Under a floor robot, dust and hair must be kept from the oiled sintered bronze bush of each side brush, whose 5.7 mm plastic shaft turns at 130 rpm against a load of only 0.04 N m, so that drag must stay small. The bush sits in a fixed spigot 11 mm across, flush with the underside in an 11.2 mm hole, and 1 mm below that face comes the turning brush hub, flat out to 9.2 mm diameter and then grooved out to 14.8 mm. The shaft has 0.2 mm of end play, by which the hub can sink and widen this gap to 1.2 mm. The seal fills the gap and comes off after the brush for cleaning; 200,000 a year are wanted.

A lip seal would cost torque and need a finished shaft. A felt ring holds dust back with a light touch, and cut from sheet on a steel-rule die it needs no mould.

It is of soft felt 1.5 mm thick. A ring of 1 mm would equal the gap only while the shaft is up. The brush's weight lets the shaft sink by 0.2 mm, and such a ring would then leave a slit of 0.2 mm, wide enough for dust and hair. With the shaft down the thicker felt is still squeezed by 0.3 mm, and at some 50 kPa it costs about 3 N mm of the brush's 40. The 5.6 mm hole is 0.1 mm under the shaft, so the ring turns with the brush and rubs on the fixed spigot and the underside round it, at 0.09 m/s or less.

The outside is 13.5 mm. That covers the joint between spigot and underside by 1.15 mm all round, yet stays inside the hub's groove, where the edge hangs free and cannot bind.

The model, in OpenSCAD:

```openscad
// Felt washer.

$fn = 96;

PLAY = 0.2;
SIDE_BUSH = [6, 8, 8];
eps = 0.01;

module felt_washer() {
    // soft felt, drawn free; the gap squeezes it to 1.2 or less
    difference() {
        cylinder(d = 13.5, h = 1.5);
        translate([0, 0, -eps])
            cylinder(d = SIDE_BUSH[0] - 2 * PLAY, h = 1.5 + 2 * eps);
    }
}

felt_washer();
```
